If the clamp of a microscope's boom slips on its pillar, something must catch the boom before the head hits the work. This collar sits on the 31.95 mm chromed pillar just below the boom and is set to any height by hand. The boom's foot, a flat ring 47 mm across with a 32 mm bore, lands on it and also swings round on it. Boom, head and camera weigh about 120 N together. A bought star knob with a brass-tipped M8 stud, 15 mm long, does the clamping, and an M4 x 6 set screw goes in on the opposite side. The yearly need is 2,000, for indoor benches.

Holding 120 N by friction is the whole task. A hand puts about 2 N m on a star knob, and an M8 stud turns that into 2/(0.2 × 0.008) = 1,250 N. Tip and opposite bore wall then hold about 2 × 0.15 × 1,250 = 375 N, three times the load.

The collar is turned from 6061 bar and painted; the load is too small to need steel. The bore is 32 mm and the collar 41 mm high, longer than it is wide inside, so a boom landing on one side does not cock it much.

The ends are 42 mm across, and their flat faces lie within the boom's 47 mm foot. Around the screws the diameter grows to 48 mm, which gives the M8 thread 8 mm of wall. Both threads are drilled 20 mm up, near mid-height. Chamfers of 0.5 mm at the bore's ends ease it over the pillar.

CAD program (FreeCAD, mm):

```python
"""Safety collar."""

import FreeCAD as App
import Part
from FreeCAD import Vector

PILLAR_D = 32
COLLAR_H = 41
BOSS_R = 24


def turned(*outline):
    """Revolves an outline of (radius, z) about Z."""
    points = [Vector(r, 0, z) for r, z in outline]
    profile = Part.Face(Part.makePolygon(points + points[:1]))
    return profile.revolve(Vector(0, 0, 0), Vector(0, 0, 1), 360)


bore, neck = PILLAR_D / 2, 21
collar = turned(
    (bore + 0.5, 0),
    (neck, 0),
    (neck, 7),
    (BOSS_R - 0.5, 7),
    (BOSS_R, 7.5),
    (BOSS_R, 32),
    (BOSS_R - 0.5, 32.5),
    (neck, 32.5),
    (neck, COLLAR_H),
    (bore + 0.5, COLLAR_H),
    (bore, COLLAR_H - 0.5),
    (bore, 0.5),
)
for size, side in ((8, 1), (4, -1)):
    drilled = Part.makeCylinder(
        size / 2, BOSS_R + 1, Vector(0, 0, 20), Vector(side, 0, 0)
    )
    collar = collar.cut(drilled)

result = collar
Part.show(result)
```
